Needed: the part that joins a NEMA 23 motor to a small stage and holds its screw endwise. Datum: screw axis, at the face toward the stage; x runs to the motor. Sizes in mm.
- Motor: 38.1 boss, four M5 on a 47.14 square, shaft 21 long.
- Screw: bearing shoulder at x 20, tip at x 54. Coupling up to 25 across, its screws reachable.
- Bearing pair 15 outside, 10 long in all, from x 20. Its clamping cap is 29 across, with four M3 on a 22 circle and a nose, 14.9 across and 2.5 long, that presses on the pair.
- Stop sleeve round the screw, 13.95 outside, standing 4 deep in the stage-side face.
- Base: top face 8.4 below the axis, ending at x 17. M3 screws at x 6 and 13, y ±22.5; 3 mm pins at x 9.5, y ±17.2.
- The machine's plate ends with the base; the motor may hang lower.
- 124 N along the screw, 2.8 kN in a stall.
- 400 a year, indoors.

The length comes from the shafts. The screw ends at 54 mm and the motor shaft takes 21, so a motor face at 86 mm leaves 11 mm between the tips. A 30 mm bore clears the coupling by 2.5 mm all round, and a 38 x 26 mm window through both sides reaches its screws.

I mill it from 6061-T6 bar. A casting would need tooling, and still need every bore machined. The 38.15 mm motor recess, the 30 mm bore and the 15 mm bearing seat are all cut from the motor end in one set-up, which keeps motor and screw in line.

The bearing pair stops against a shoulder at 20 mm, left by an 11 mm passage. The underside steps down at 19.3 mm, 2.3 mm past the end of the base. The flange is 57.7 mm square and 9.5 thick; the body behind it is only 38 mm high. A small notch and an M2.5 hole in one side are left for a sensor wire and its clamp.

The part in FreeCAD (millimetres):

```python
"""Motor mount."""

import math
import FreeCAD as App
import Part
from FreeCAD import Vector

AXIS_Z = 13.7
PITCH = {2: 0.4, 2.5: 0.45, 3: 0.5, 4: 0.7, 5: 0.8}
THREAD_LEAD_IN = 0.2
LEAD_IN, EDGE_BREAK = 0.4, 0.3
DRILL_POINT = 140
SKIN_SCREW_D = 2.5
SKIN_TAP = 5.5
BASE_T = 5.3
DOWEL_CORE = 2.8
DOWEL_REAM = 7
DOWEL_DRILL = 8
DOWEL_PRESS_D = 2.98
MOUNT_L = 86
FLANGE, FLANGE_T, MOTOR_HOLES = 57.7, 9.5, 47.14  # NEMA 23, four M5
PILOT_D, PILOT_DEPTH, MOTOR_TAP = 38.15, 4, FLANGE_T + 1.7  # takes the 38.1 boss of a NEMA 23 motor
MOUNT_TOP, MOUNT_BOTTOM, MOUNT_SEAT = 30.2 - AXIS_Z, -7.8 - AXIS_Z, BASE_T - AXIS_Z
STEP_X, MOUNT_R = 19.3, 1
WINDOW_X, WINDOW_L, WINDOW_H, WINDOW_R, WINDOW_Z = 38, 38, 26, 6, 11.4 - AXIS_Z
THROAT_D = 30  # runs from the motor face through the window, and on to the retainer
NOTCH_L, NOTCH_H, NOTCH_DEPTH, NOTCH_R = 12.3, 5.5, 2.5, 2.2  # wire notch; this version has no wires
REBATE_L = 2.3
REBATE_DEPTH = 16
CLAMP_HOLE, CLAMP_SINK_D = (20.4, 9.2 - AXIS_Z), 3.4  # M2.5 for a cable clamp
JOINT_X, JOINT_PITCH, JOINT_Y, DOWEL_Y, JOINT_TAP = 9.5, 7, 22.5, 17.2, 9  # four M3 and two dowels, up from the base
THRUST_X = 20
THRUST_D = 15
THRUST_W = 5
PASSAGE_D = 11
RETAINER_X = THRUST_X + 2 * THRUST_W
RETAINER_PCD = 22
RETAINER_TAP = 8
RETAINER_NOSE_L = 2.5
RETAINER_GAP = 1  # under its flange, so that its screws clamp even a pair that is 0.5 under width, in the deepest seat
THROAT_X = RETAINER_X + RETAINER_NOSE_L - RETAINER_GAP
SLEEVE_SEAT_D = 14
SLEEVE_IN = 4
SIDES = (-1, 1)
JOINT_POINTS = [(JOINT_X + k * JOINT_PITCH / 2, s * JOINT_Y) for s in SIDES for k in SIDES]
DOWEL_POINTS = [(JOINT_X, s * DOWEL_Y) for s in SIDES]
MOTOR_POINTS = [(s * MOTOR_HOLES / 2, k * MOTOR_HOLES / 2) for s in SIDES for k in SIDES]
RETAINER_POINTS = [(RETAINER_PCD / 2 * math.cos(math.radians(a)), RETAINER_PCD / 2 * math.sin(math.radians(a))) for a in range(45, 360, 90)]
X, Y, Z = Vector(1, 0, 0), Vector(0, 1, 0), Vector(0, 0, 1)


def core_depth(d, depth):
    """How deep the tap drill runs at full diameter under a blind thread."""
    return depth + 2 * PITCH[d]


def sink(point, into, d):
    """A 90 degree countersink of diameter d."""
    return [Part.makeCone(d / 2, 0, d / 2, point, into)]


def hole(point, into, d, depth, lead_in=0.0):
    """A flat-bottomed or through hole."""
    tools = [Part.makeCylinder(d / 2, depth, point, into)]
    if lead_in:
        tools.append(Part.makeCone(d / 2 + lead_in, d / 2 - lead_in, 2 * lead_in, point, into))
    return tools


def drilled(point, into, d, depth):
    """A blind hole that ends in the drill's point."""
    tip = Part.makeCone(d / 2, 0, d / 2 / math.tan(math.radians(DRILL_POINT / 2)), point + into * depth, into)
    return hole(point, into, d, depth) + [tip]


def tapped(point, into, d, depth):
    """A blind thread with its lead-in and the tap drill's run-out."""
    return hole(point, into, d, depth, THREAD_LEAD_IN) + drilled(point, into, d - PITCH[d], core_depth(d, depth))


def mount_outline():
    """Corners (x, z, radius) of the motor mount, seen from the side."""
    back, half, r = MOUNT_L - FLANGE_T, FLANGE / 2, MOUNT_R
    return [(0, MOUNT_SEAT, 0), (STEP_X, MOUNT_SEAT, 0), (STEP_X, MOUNT_BOTTOM, r), (back, MOUNT_BOTTOM, r), (back, -half, r), (MOUNT_L, -half, r),
            (MOUNT_L, half, r), (back, half, r), (back, MOUNT_TOP, r), (0, MOUNT_TOP, r)]


def rounded_box(length, width, height, corner, axis, radius):
    """A box with its four edges along the axis rounded."""
    box = Part.makeBox(length, width, height, corner)
    edges = [e for e in box.Edges if abs(e.tangentAt(e.FirstParameter).dot(axis)) > 0.99]
    return box.makeFillet(radius, edges)


near = -FLANGE / 2
outline = mount_outline()
points = [Vector(x, near, z) for x, z, r in outline]
mount = Part.Face(Part.makePolygon(points + points[:1])).extrude(Y * FLANGE)
rounded = [Vector(x, 0, z) for x, z, r in outline if r]
mount = mount.makeFillet(MOUNT_R, [e for e in mount.Edges if any((e.CenterOfMass - p).Length < 0.01 for p in rounded)])

# coupling window
mount = mount.cut(rounded_box(WINDOW_L, FLANGE, WINDOW_H, Vector(WINDOW_X, near, WINDOW_Z - WINDOW_H / 2), Y, WINDOW_R))
mount = mount.makeChamfer(EDGE_BREAK, [e for e in mount.Edges if abs(abs(e.CenterOfMass.y) - FLANGE / 2) < 0.001])

# wire notch, and the rebate that leads to it
tools = [rounded_box(2 * length, 2 * depth, NOTCH_H, Vector(-length, near - depth, MOUNT_SEAT), Z, NOTCH_R)
         for length, depth in ((NOTCH_L, NOTCH_DEPTH), (REBATE_L, REBATE_DEPTH))]

motor_face = Vector(MOUNT_L, 0, 0)
tools += hole(motor_face, -1 * X, PILOT_D, PILOT_DEPTH, LEAD_IN)
tools += hole(motor_face, -1 * X, THROAT_D, MOUNT_L - THROAT_X)
for y, z in MOTOR_POINTS:
    tools += hole(Vector(MOUNT_L, y, z), -1 * X, 5, MOTOR_TAP, THREAD_LEAD_IN)

# bearing seat and the screw's passage
throat_end = Vector(THROAT_X, 0, 0)
tools += hole(throat_end, -1 * X, THRUST_D, THROAT_X - THRUST_X, LEAD_IN)
tools += hole(throat_end, -1 * X, PASSAGE_D, THROAT_X)
for y, z in RETAINER_POINTS:
    tools += tapped(Vector(THROAT_X, y, z), -1 * X, 3, RETAINER_TAP)
tools += hole(Vector(0, 0, 0), X, SLEEVE_SEAT_D, SLEEVE_IN, LEAD_IN)

for x, y in JOINT_POINTS:
    tools += tapped(Vector(x, y, MOUNT_SEAT), Z, 3, JOINT_TAP)
for x, y in DOWEL_POINTS:
    tools += hole(Vector(x, y, MOUNT_SEAT), Z, DOWEL_PRESS_D, DOWEL_REAM, LEAD_IN)
    tools += drilled(Vector(x, y, MOUNT_SEAT), Z, DOWEL_CORE, DOWEL_DRILL)

clamp = Vector(CLAMP_HOLE[0], near, CLAMP_HOLE[1])
tools += tapped(clamp, Y, SKIN_SCREW_D, SKIN_TAP)
tools += sink(clamp, Y, CLAMP_SINK_D)

for tool in tools:
    mount = mount.cut(tool)

result = mount.removeSplitter()
Part.show(result)
```
